- In a converter's DC link the minus plate lies above the plus plate. This part carries current from each minus terminal up to the minus plate.
- Datum: the terminals' top face, with the M6 bolt's axis. The minus plate's underside is 3.8 mm above: 3.04 mm of plus plate and 0.76 mm of insulating sheet lie between.
- Terminals: six on power modules, pads 30.7 x 15.4 mm; three on capacitors, round, 16 mm across.
- The plus plate's nearest edge is 18 mm from the axis at the modules and 22 mm at the capacitors. At 600 V, plus and minus need 8.9 mm between them along surfaces.
- The insulating sheet has no other fixing and must be located by these parts.
- Current: 750 A for 5 s, shared by six modules, so 125 A each on average. It comes in pulses: each motor phase takes 900 A rms and is switched by two modules, so a module's minus terminal carries 900 / 2 / √2 = 318 A rms.
- One M6 bolt clamps plate, part and terminal together.
- Warm, dry cabinet air.
- Nine in each converter, 2,700 a year.

The bolt's clamping force and the current take the same path, so a plain copper ring serves both. It is turned from bar, faced on both sides and tinned.

- **Height:** 3.8 mm, exactly the plus plate and the insulation together. A lower ring would let the bolt bend the minus plate; a higher one would leave the stack loose.
- **Outside:** 15 mm, just inside the modules' 15.4 mm pads. It leaves 18 - 7.5 = 10.5 mm to the plus plate, against 8.9 needed. The insulating sheet's holes are 15.4 mm, so the nine rings locate it with 0.2 mm of play all round.
- **Bore:** 6.6 mm, free on the M6 bolt.
- **Contact:** inside its 0.3 mm chamfers each face has 122 mm². That makes 318 / 122 = 2.6 A/mm² rms, for 5 s. The chamfers also keep burrs off the faces, where one would hold the joint open.

CAD program (CadQuery, mm):

```python
"""Link spacer."""

import cadquery as cq

PLATE = 3.04
CLEAR = {3: 3.4, 4: 4.5, 5: 5.5, 6: 6.6, 8: 9, 10: 11, 12: 13.5, 16: 17.5}
FOIL = 0.76
LINK_SPACER = 15


def ring(outer, inner, z0, z1, edge=0):
    body = (
        cq.Workplane("XY", origin=(0, 0, z0))
        .circle(outer / 2)
        .circle(inner / 2)
        .extrude(z1 - z0)
    )
    if edge:
        body = body.edges("%CIRCLE").chamfer(edge)
    return body


result = ring(LINK_SPACER, CLEAR[6], 0, PLATE + FOIL, 0.3)
```
